- Holds one end of an upright tube heater in front of a flat steel wall; one bracket is below it and one above. 300 a year.
- The heater is a fibre cylinder 90 mm across, 0.8 kg, with its axis 54 mm in front of the wall. Each end face has a round spigot, 30 mm across and 4 mm high.
- A slot 26 mm wide runs down the heater's front. A 22 mm glass tube must swing out through it, past both brackets, with the heater left in place.
- A fibre plug of 90 g fills the slot, and hangs by a 40 mm wide head on the upper bracket.
- At one end, leads in 10 mm sleeves leave 33 mm to the left and right of the axis.
- The heater's outside reaches 140 °C.

The bracket is a small shelf that must stay open at the front. I cut it from 2 mm galvanised steel and fold one 22 mm flange for two M4 screws to the wall. It is as wide as the heater, 90 mm, and reaches to its front.

A 30.4 mm hole takes the spigot and centres the heater. A 26 mm slot runs from this hole through the front edge, in line with the heater's own, so the glass tube swings straight out. The plug's 40 mm head spans the slot and rests on both sides of it. Two 11 mm holes pass the leads. They are in every bracket, so one piece serves at both ends, turned over.

The lower bracket carries the heater's 7.8 N. At 54 mm this is 0.42 N m, or 7 MPa across the 90 × 2 mm section at the fold. Zinc stands 140 °C, so no paint is needed.

The part in build123d (millimetres):

```python
"""Heater bracket."""

from build123d import *

X, Y, Z = Vector(1, 0, 0), Vector(0, 1, 0), Vector(0, 0, 1)
ADD, CUT = Mode.ADD, Mode.SUBTRACT
CLEAR = {3: 3.4, 4: 4.5, 5: 5.5, 6: 6.6, 8: 9}  # ISO 273 clearance holes


def seats(up, points, across=None):
    """Places of screws, holes or ports, whose heads or mouths look along up."""
    return [Plane(p, across or (Y if abs(Vector(up).X) > 0.9 else X), up).location for p in points]


def seat(up, *point, across=None):
    return seats(up, [point], across)[0]


def grid(xs, ys, z, up=Z):
    return seats(up, [(x, y, z) for x in xs for y in ys])


def both(v):
    return (-v, v)


FRAME = 2
REDUCTION_Y = -54
HEATER_D = 90
HEATER_BRACKET_SCREWS = seats(-Y, [(x, -FRAME, -14) for x in both(30)])
HEATER_LEADS = 33
HEATER_SLOT = 26


def block(x0, x1, y0, y1, z0, z1, mode=ADD, r=0):
    with BuildSketch(Plane.XY.offset(z0)) as outline:
        with Locations(((x0 + x1) / 2, (y0 + y1) / 2)):
            RectangleRounded(x1 - x0, y1 - y0, r) if r else Rectangle(x1 - x0, y1 - y0)
    extrude(outline.sketch, z1 - z0, mode=mode)


def turned(*profile, mode=ADD):
    """A body of revolution about z through (diameter, z) corners."""
    with BuildSketch(Plane.XZ) as half:
        Polygon(*[(d / 2, z) for d, z in profile], align=None)
    revolve(half.sketch, Axis.Z, mode=mode)


def sink(places, *profile):
    """Cuts a hole of (diameter, depth) corners under each place."""
    with BuildPart(mode=Mode.PRIVATE) as tool:
        turned((0, 0), *[(d, -deep) for d, deep in profile])
    with Locations(*places):
        add(tool.part, mode=CUT)


def drill(places, d, depth, blind=False):
    sink(places, (d, 0), (d, depth), (0, depth + 0.3 * d * blind))


def flange(a, b, out, way, t, length):
    """Folded square along the outside corner a to b, inside radius t: it faces out and runs along way."""
    with BuildSketch(Plane(a, -out, (-out).cross(way))) as fold:
        with Locations((2 * t, 2 * t)):
            Circle(2 * t)
            Circle(t, mode=CUT)
        Rectangle(2 * t, 2 * t, align=Align.MIN, mode=Mode.INTERSECT)
        with Locations((0, 2 * t)):
            Rectangle(t, length - 2 * t, align=Align.MIN)
    extrude(fold.sketch, (b - a).length, dir=(b - a).normalized())


def panel(face, at, u, v, t, *flanges, web=True):
    """A sheet whose outside looks along face, spanning u and v on the other two axes, with flanges (side, width[, from, to]) folded back."""
    axis = lambda way: [abs(c) for c in way].index(1)
    n, spans = axis(face), [list(u), list(v)]
    spans.insert(n, sorted((at, at - t * sum(face))))
    flat = [list(s) for s in spans]
    for side, *_ in flanges:
        flat[axis(side)][sum(side) > 0] = spans[axis(side)][sum(side) > 0] - 2 * t * sum(side)
    if web:
        block(*flat[0], *flat[1], *flat[2])
    for side, width, *ends in flanges:
        k = axis(side)
        a, b = (Vector(*[{n: at, k: spans[k][sum(side) > 0]}.get(i, e) for i in range(3)]) for e in ends or flat[3 - n - k])
        flange(a, b, side, -face, t, width)


with BuildPart() as bracket:
    panel(Z, 0, both(HEATER_D / 2), (REDUCTION_Y - HEATER_D / 2, 0), FRAME, (Y, 22))
    drill([seat(Z, 0, REDUCTION_Y, 0)], 30.4, FRAME)
    block(*both(HEATER_SLOT / 2), REDUCTION_Y - HEATER_D, REDUCTION_Y, -FRAME, 0, CUT)
    drill(grid(both(HEATER_LEADS), [REDUCTION_Y], 0), 11, FRAME)
    drill(HEATER_BRACKET_SCREWS, CLEAR[4], FRAME)

result = bracket.part
```
